Two of these walls form the long sides of a shallow drawer that slides under a lap desk's top. The drawer is 180 mm long and 150 mm wide over its walls, and slides on a fixed runner at each side. From the wall's lower edge, the runner lies between 13 and 18.5 mm up, and it reaches 2.5 mm inside the wall's outer face. The desk's top passes 30 mm above the lower edge. Front and back walls, 140 mm long and 8 mm thick, stand flush with the drawer's ends, and a flat bottom is glued underneath. Loaded, the drawer weighs about 4 N, and it is often pulled half out. At two per desk the need is 60,000 a year.

The runner has to carry the drawer and also stop it tipping, so it works in a groove with a shoulder above and below. A moulded bamboo strip brings that groove with it, and the wall is only sawn to 180 mm and rebated.

The strip is 8 mm thick and 29 mm high, which stays 1 mm below the desk's top. The groove is 6.5 mm high and 3 mm deep. Its upper shoulder rests on the runner, with 1 mm of play below and 0.5 mm at its bottom.

At each end a rebate, 8 mm long and 3 mm deep in the inner face, takes the front or back wall. This locates the corner and adds glue area. Where groove and rebate overlap only 2 mm of wood remains, but the glued end wall backs it.

The wall is symmetrical about its mid-length, so the same piece turned round serves the other side.

The part in CadQuery (millimetres):

```python
"""Drawer side."""

import cadquery as cq

finger = 5.5
runner_t = finger
runner_z = 21
drawer_l = 180
drawer_z = 5
bottom_t, side_t, rebate = 3, 8, 3
side_h = 29                                     # walls and face rise to 1 mm under the top, which closes the drawer
groove_h, groove_depth = 6.5, 3
side_z = drawer_z + bottom_t


def side_section():
    """Corners of the drawer side's moulding in (y, z); the groove is in the outer face, y = 0."""
    high = runner_z + runner_t - side_z
    return [(0, 0), (side_t, 0), (side_t, side_h), (0, side_h), (0, high),
            (groove_depth, high), (groove_depth, high - groove_h), (0, high - groove_h)]


side = cq.Workplane("YZ").polyline(side_section()).close().extrude(drawer_l / 2, both=True)
rebates = (
    cq.Workplane("XY")
    .pushPoints([(s * (drawer_l - side_t) / 2, side_t - rebate / 2) for s in (-1, 1)])
    .rect(side_t, rebate)
    .extrude(side_h)
)

result = side.cut(rebates)
```
